Spacer in the mount of a 0.8 g camera unit that a beetle carries.

Datum: centre of the beetle's back, on the top face of a thin plastic saddle; x to the left, y to the rear.
- The saddle is level from about x = −1.6 to 2.0 mm, and from y = −3.4 to 2.1 mm. It bends down beyond its right edge.
- A stiff strip is glued on top, x = −2 to 2 mm, y = −4.4 to 8.4 mm. Its rear overhangs the beetle's wing cases and must stay at least 0.4 mm above the saddle's top face.
- A hand pushes down with 3 N at x = −3.7, y = −5.7 mm.
- Used dry. Yearly need: 10.

A block 0.5 mm thick gives the strip its clearance. The rest is a matter of glue area, because the push falls outside the pad and tries to peel it.

I use the saddle's full 5.5 mm length and 3 mm of its width. About the pad's centre, 3 N acts 5.05 mm forward and 3.6 mm to the right. That gives 15.2 / 15.1 = 1.0 MPa from pitching and 10.8 / 8.25 = 1.3 MPa from rolling, less 0.2 MPa of direct pressure. The worst corner is pulled with about 2.1 MPa, which a well-prepared epoxy joint can carry.

Phenolic laminate is rigid, so the load spreads over the whole face instead of peeling one edge. It is a plain rectangle, laser-cut from sheet, with no holes or lips.

The model, in CadQuery:

```python
"""Mount pad."""

import cadquery as cq

SADDLE_Y = (-3.4, 2.1)
PAD_X, PAD_T = (-1.6, 1.4), 0.5  # a rigid spacer, as long as the saddle


def between(a, b):
    """The corners of the rectangle that spans a across and b up."""
    return [(a[0], b[0]), (a[1], b[0]), (a[1], b[1]), (a[0], b[1])]


outline = between(PAD_X, SADDLE_Y)
thickness = PAD_T

result = cq.Workplane("XY").polyline(outline).close().extrude(thickness)
```
